An underwater vehicle holds its height by trailing a string of fifteen equal weights, which settle on the seabed one after another. Design one of them. It is threaded on an 8 mm rope along its axis, touches its neighbours end to end, and slides into a woven sleeve of 82 mm inside diameter. Each must weigh at least 1.45 kg in sea water and take up no more than 82 mm of the string, so that the height changes in small steps. The string has to bend easily where it meets the bed, without chafing the rope. The lowest weight carries all the others, about 520 N in a crane snatch. They are dragged over sand and stone. That makes 375 a year.

Dense metal keeps the string short, and 316 survives salt water and stones without a coating that would wear off. The shape is round with a hole along its axis, so it is turned from bar, one end after the other.

At 72 mm diameter and 74 mm length it weighs 1.87 kg, and 1.63 kg in sea water. The sleeve keeps 5 mm of play all round.

The large corner radius, 28 mm at each end, makes the string flexible. It leaves a flat only 16 mm across where two weights touch, so they roll over each other instead of levering on wide faces. It also gives stones no edge to catch.

The bore is 8.5 mm, and opens to 12.5 mm over the last 3.2 mm at each end, so that the rope doesn't bend over a square rim. A plain 45° cone would still meet the bore in a corner of 135°, which would chafe the rope where the string bends. So that corner is turned to a radius of 3 mm and polished, at both ends.

CAD program (build123d, mm):

```python
"""Guide weight."""

import math
from build123d import *

BEAD_D = 72
BEAD_L = 74
BEAD_CORNER = 28
BEAD_BORE = 8.5


def sin(degrees):
    return math.sin(math.radians(degrees))


def tan(degrees):
    return math.tan(math.radians(degrees))


def path(points):
    """Lines through points (x, y); a third number rounds that corner."""
    spots = [Vector(*p[:2]) for p in points]
    edges, here = [], spots[0]
    for k in range(1, len(spots)):
        start = end = spots[k]
        if len(points[k]) > 2:
            back, on = (spots[k - 1] - spots[k]).normalized(), (spots[k + 1] - spots[k]).normalized()
            half, radius = back.get_angle(on) / 2, points[k][2]
            start, end = spots[k] + back * (radius / tan(half)), spots[k] + on * (radius / tan(half))
            middle = spots[k] + (back + on).normalized() * (radius / sin(half) - radius)
        if (start - here).length > 1e-4:
            edges.append(Edge.make_line(here, start))
            here = start
        if len(points[k]) > 2:
            edges.append(Edge.make_three_point_arc(here, middle, end))
        here = end
    return edges


def outline(points, plane=Plane.XY):
    """The face inside a closed path, looking along the plane's normal."""
    face = Face(Wire(path([*points, points[0]])))
    return plane * (face if face.normal_at().Z > 0 else -face)


def section(*points):
    """A half section (radius, height) to revolve about z."""
    return outline(points, Plane.XZ)


BEAD_MOUTH = 2
BEAD_MOUTH_R = 3  # where the mouth meets the bore; polished, to spare the rope
BEAD_OUTSIDE = [(BEAD_BORE / 2 + BEAD_MOUTH, 0), (BEAD_D / 2, 0, BEAD_CORNER), (BEAD_D / 2, BEAD_L, BEAD_CORNER), (BEAD_BORE / 2 + BEAD_MOUTH, BEAD_L)]

with BuildPart() as bead:
    revolve(section(*BEAD_OUTSIDE, (BEAD_BORE / 2, BEAD_L - BEAD_MOUTH, BEAD_MOUTH_R), (BEAD_BORE / 2, BEAD_MOUTH, BEAD_MOUTH_R)), Axis.Z)

result = bead.part
```
